- Job: spring-loaded half of a clamp. It holds the springs that press a disc thyristor with 4.4 kN, and rocks with them and their central plunger on a ball-headed pivot pin in the sink, so that both bolts pull alike.
- Heights count from the yoke's face towards the sink, which lies 1 mm off the sink.
- Plunger: flange 21 across and 2.5 thick, level with that face; stem 9.9 across. A gauge screw in the stem must be read against the yoke's back at height 20.
- Springs: 20 across, 13.7 high under load, then a shim 21 across and 0.5 thick.
- M6 bolts 27.5 either side. Their flange nuts, 14.2 across, seat at height 5 and are turned by a socket from the back.
- Room: 76 long, 40 wide, 20.5 high.
- Up to 90 °C; 3,000 a year.

The springs need a well of 2.5 + 13.7 + 0.5 = 16.7 mm, which leaves a back of 3.3 mm in a 20 mm body. Die casting in A380 forms the well, both nut pockets and all three holes in one shot.

The well is 22.2 mm across at its floor and opens by 2.5° of draft, so the springs are guided by the stem and never rub the wall. Around it the body widens from 20 to 32 mm in a gentle belly. Apart from the rounded rim, that keeps at least 3.6 mm beside the well, where bending is greatest. There 2,200 N at a lever of about 21 mm gives some 70 MPa in compression at the mouth and 50 in tension at the back, by beam sums. A380 yields at about 160.

The pockets are 15.6 wide and reach inward to a wall of about 3.5 mm next to the well, which avoids a thick lump there. The bolt holes start at 6.8 and flare towards the nuts, so the yoke can rock.

CAD program (CadQuery, mm):

```python
"""Clamp yoke. Houses springs and plunger, and rocks with them on the pivot, so that both bolts pull alike."""

import cadquery as cq

BOLT_CENTRES = 55
BAR_L, BAR_W, BAR_H, BAR_R, BAR_DRAFT = 75, 20, 20, 3.5, 1.5
BAR_FLOOR = 5
POCKET_D = 15.6
CORE_DRAFT = 2.5
HOLE_DRAFT = 4.5
POCKET_DEPTH = BAR_H - BAR_FLOOR
SEAT_WASHER_T = 0.5
PLUNGER_T = 2.5
SPRING_T = 1.1
NESTED = 3
PACKS = 4
SPRING_CONE = 0.125  # as fitted, 1470 N a disc; 0.45 when free
PACK_H = NESTED * SPRING_T + SPRING_CONE
BELLY_L, BELLY_FLAT, BELLY_W, BELLY_R = 56, 12, 32, 20  # the yoke widens gently, so that its walls run straight past the well
WELL_D, WELL_WALL, STEM_HOLE_D, YOKE_HOLE_D = 22.2, 4, 10.2, 6.8
WELL_DEPTH = PLUNGER_T + PACKS * PACK_H + SEAT_WASHER_T

quarter = [(BAR_L / 2, BAR_W / 2), (BELLY_L / 2, BAR_W / 2), (BELLY_FLAT / 2, BELLY_W / 2)]
side = quarter + [(-x, y) for x, y in reversed(quarter)]
corners = side + [(-x, -y) for x, y in side]
outline = (
    cq.Sketch()
    .polygon(corners + corners[:1])
    .vertices("not (<X or >X)")
    .fillet(BELLY_R)
    .reset()
    .vertices("<X or >X")
    .fillet(BAR_R)
    .reset()
)
body = (
    cq.Workplane("XY", origin=(0, 0, BAR_H))
    .workplane(invert=True)
    .placeSketch(outline)
    .extrude(BAR_H, taper=BAR_DRAFT)
    .faces("<Z")
    .edges()
    .fillet(1.5)
)

well = (
    cq.Workplane("XY", origin=(0, 0, WELL_DEPTH))
    .workplane(invert=True)
    .circle(WELL_D / 2)
    .extrude(WELL_DEPTH, taper=-CORE_DRAFT)
    .faces(">Z")
    .edges()
    .fillet(0.6)
)

hub = WELL_D + 2 * WELL_WALL
pocket_l = (BOLT_CENTRES + POCKET_D - hub) / 2
pockets = (
    cq.Workplane("XY", origin=(0, 0, BAR_FLOOR))
    .rarray(hub + pocket_l, 1, 2, 1)
    .slot2D(pocket_l, POCKET_D)
    .extrude(POCKET_DEPTH, taper=-CORE_DRAFT)
    .faces("<Z")
    .edges()
    .fillet(0.6)
)

stem_hole = (
    cq.Workplane("XY", origin=(0, 0, WELL_DEPTH))
    .circle(STEM_HOLE_D / 2)
    .extrude(BAR_FLOOR, taper=-HOLE_DRAFT)
)
yoke_holes = (
    cq.Workplane("XY")
    .rarray(BOLT_CENTRES, 1, 2, 1)
    .circle(YOKE_HOLE_D / 2)
    .extrude(BAR_FLOOR, taper=-HOLE_DRAFT)
)

result = body.cut(well).cut(pockets).cut(stem_hole).cut(yoke_holes)
```
